- Encloses a scotch yoke with 25 mm vertical stroke, in helium. Must bear 2 MPa, factor 2 on yield.
- Origin: rod axis, on the valve plate; x towards the motor.
- Motor: face at x 47.5, axis 53.5 up; 55.15 mm spigot; M6 at ±43 across, ±45 up.
- Yoke: 56 wide, 37 high, centred on the motor axis at mid stroke. Its 7.98 mm rod needs a 10 x 15 bush above, and rises to 125.5. A 1/2-20 plug, 9 mm deep, closes the top.
- Rocker bracket: corners at (31.1, ±21.5).
- Valve plate: M5 from below at (-17, ±37), (38, ±30); dowels (-38, ±32); O-ring groove of 37.8 radius round (7, 0). Its 8.5 mm screw heads at (-30, ±46.5), (-52.5, ±24) stay reachable from above.
- At axis height: 40 x 10 sight glass opposite the motor; 3/8-24 guide plug, shoulder at y -42.
- Also a 3/8-24 relief valve, and two No. 6 drive screws in the side at y -51, at x 29.5, 48.5 and 69 up. Yearly: 600.

I mill this housing from a block of 6061-T6 and paint the outside. At 600 a year a casting would need patterns and leak checks for porosity.

- **Cavity, 66 mm round, centred 7 mm towards the motor.** The rocker bracket's corners lie 32.3 mm from that centre, so 0.7 mm is clear. It is 86 mm high; the yoke's top reaches 84.5.
- **Walls.** Below the motor bore 7.5 mm remains, less 2 at its O-ring: 2 MPa x 33 / 5.5 = 12 MPa hoop stress, against about 276 MPa yield. That holds for a whole ring. The flat window wall bends, and governs: taken as a strip 52.5 mm wide, free at its ends, with only the 42 mm of height that the glass seat leaves, 13.5 mm thick, it sees 2 x 52.5² / 8 x 86 / 42 x 6 / 13.5² = 46 MPa, a factor of nearly 6.
- **Stepped outline.** The motor end is 102 mm wide to hold the M6 screws. Behind it the width drops to 84 mm, which frees the screw heads at y ±46.5. A 20 mm high ledge runs back to x -46; it covers the O-ring groove and takes the dowels.
- **Boss on top.** It brings the port to 135.5 mm, so the rod stops 1 mm short of the plug.
- **Window wall, 17 mm.** It sinks the glass and leaves a ledge round a 33 mm opening.

CAD program (CadQuery, mm):

```python
"""Crankcase."""

from math import cos, radians, sin, sqrt
import cadquery as cq

M3 = (3, 0.5)
M5 = (5, 0.8)
M6 = (6, 1)
UNF_3_8, UNF_1_2 = (9.525, 1.058), (12.7, 1.27)
CAP_TAP = 7.5
CASE_TAP = 11
MOTOR_TAP = 14
SLIP = 0.1
PIN_FIT = 0.02
O012 = (9.3, 1.78)
O139 = (55.2, 2.62)
ROOM = {1.78: (2.4, 1.4), 2.62: (3.5, 2)}
GAS_D = 4
HEAD_W, HEAD_H, NARROW_W, LEDGE_H = 102, 107, 84, 20
X_LEDGE, X_BACK, X_STEP, X_CASE = -46, -30, 13, 47.5
BOSS = (25.4, 28.5)
CAVITY_AT, CAVITY, X_CAVITY, CAVITY_CORNER = (7, 0), (66, 86), -13, 11
MOTOR_BORE = (55.2, 26)
DOWELS, DOWEL, DOWEL_HOLE = [(-38, -32), (-38, 32)], (4, 12), 7  # they keep the rod's bush in line with a second one in the valve plate
NOTCH_SCREWS = [(-17, -37), (-17, 37)]
WELL_SCREWS = [(38, -30), (38, 30)]
SAFETY_AT, SAFETY_SPOT, SAFETY_DUCT_L = (25.5, 27), (21, 1), 26
DRIVE_SCREWS, DRIVE_SCREW_HOLE = [(29.5, 48.5), (29.5, 69)], (3.1, 7)
PORT_TAP = 11
END_PORT = (13.6, 2.4)  # squeezes the O-ring onto the end plug's neck, wholly under its head
ROD_ROOM = (11.4, 33.5)
RETAINER_D = 57
RETAINER_SUNK = 3.5
WINDOW_D = 33
WINDOW_PCD = 50
GLASS, GLASS_SEAT = (40, 10), (44, 3.5)  # DIN 7080 sight glass, with its O-ring round it
BUSHING_D = 10
MOTOR_SCREW_AT = (43, 45)


def polar(radius, angle):
    return radius * cos(radians(angle)), radius * sin(radians(angle))


def circle(pcd, count, start=0):
    """Places on a bolt circle."""
    return [polar(pcd / 2, start + 360 * k / count) for k in range(count)]


def mirrored(x, y):
    return [(x, y), (-x, y), (-x, -y), (x, -y)]


CENTRE = [(0, 0)]
MOTOR_SCREWS = mirrored(*MOTOR_SCREW_AT)
WINDOW_SCREWS = circle(WINDOW_PCD, 4, 45)


def holes(body, face, places, *steps):
    """Stepped holes into a face, each step (diameter, depth from the face)."""
    for d, depth in steps:
        body = body.cut(cq.Workplane(face).pushPoints(places).circle(d / 2).extrude(-depth))
    return body


def tapped(thread, depth):
    """The steps of a tapped hole: the thread, and the core hole three pitches deeper."""
    d, pitch = thread
    return (d, depth), (round(d - pitch, 1), depth + 3 * pitch)


def seat(ring):
    """The counterbore in which an O-ring lies round a spigot."""
    width, depth = ROOM[ring[1]]
    return ring[0] + 2 * width, depth


def top(z):
    return cq.Plane((0, 0, z), (1, 0, 0), (0, 0, 1))


def under(z):
    """A face that looks down: its y runs against the piece's."""
    return cq.Plane((0, 0, z), (1, 0, 0), (0, 0, -1))


def side(y):
    """A face that looks along -y, at a distance from the middle."""
    return cq.Plane((0, -y, 0), (1, 0, 0), (0, -1, 0))


def back(x):
    """A face that looks along -x, centred on the window."""
    return cq.Plane((x, 0, HEAD_H / 2), (0, 0, 1), (-1, 0, 0))


def block(x, width, height):
    """A block from x to the motor's face."""
    return cq.Workplane("XY", origin=(x, 0, 0)).box(X_CASE - x, width, height, centered=(False, True, False))


def cavity():
    """Round, with a flat that leaves a wall for the sight glass."""
    x, y = CAVITY_AT
    r = CAVITY[0] / 2
    half = sqrt(r**2 - (X_CAVITY - x) ** 2)
    return (
        cq.Workplane("XY")
        .moveTo(X_CAVITY, y - half)
        .threePointArc((x + r, y), (X_CAVITY, y + half))
        .close()
        .extrude(CAVITY[1])
        .edges("|Z")
        .fillet(CAVITY_CORNER)
    )


WINDOW_STEPS = [(RETAINER_D + 4 * SLIP, RETAINER_SUNK), (GLASS_SEAT[0], RETAINER_SUNK + GLASS_SEAT[1]),
                (GLASS[0] + 4 * SLIP, RETAINER_SUNK + GLASS[1] + SLIP), (WINDOW_D, X_CAVITY - X_BACK + 1)]

wide, narrow = side(HEAD_W / 2), side(NARROW_W / 2)
end = cq.Plane((X_CASE, 0, HEAD_H / 2), (0, 1, 0), (1, 0, 0))

p = (
    block(X_STEP, HEAD_W, HEAD_H)
    .union(block(X_BACK, NARROW_W, HEAD_H))
    .union(block(X_LEDGE, NARROW_W, LEDGE_H))
    .union(cq.Workplane(top(HEAD_H)).circle(BOSS[0] / 2).extrude(BOSS[1]))
    .cut(cavity())
)
p = holes(p, under(CAVITY[1]), CENTRE, (BUSHING_D, HEAD_H))
p = holes(p, under(0), DOWELS, (DOWEL[0] + PIN_FIT, DOWEL_HOLE))
p = holes(p, under(0), NOTCH_SCREWS + WELL_SCREWS, *tapped(M5, CASE_TAP))
p = holes(p, top(HEAD_H + BOSS[1]), CENTRE, END_PORT, *tapped(UNF_1_2, PORT_TAP), ROD_ROOM)
p = holes(p, end, CENTRE, MOTOR_BORE, seat(O139))
p = holes(p, end, MOTOR_SCREWS, *tapped(M6, MOTOR_TAP))
p = holes(p, narrow, [(0, HEAD_H / 2)], seat(O012), (UNF_3_8[0], NARROW_W / 2))
p = holes(p, wide, [SAFETY_AT], SAFETY_SPOT)
p = holes(p, side(HEAD_W / 2 - SAFETY_SPOT[1]), [SAFETY_AT],
          seat(O012), *tapped(UNF_3_8, PORT_TAP), (GAS_D, SAFETY_DUCT_L))
p = holes(p, wide, DRIVE_SCREWS, DRIVE_SCREW_HOLE)
p = holes(p, back(X_BACK), CENTRE, *WINDOW_STEPS)
p = holes(p, back(X_BACK + RETAINER_SUNK), WINDOW_SCREWS, *tapped(M3, CAP_TAP))

result = p
```
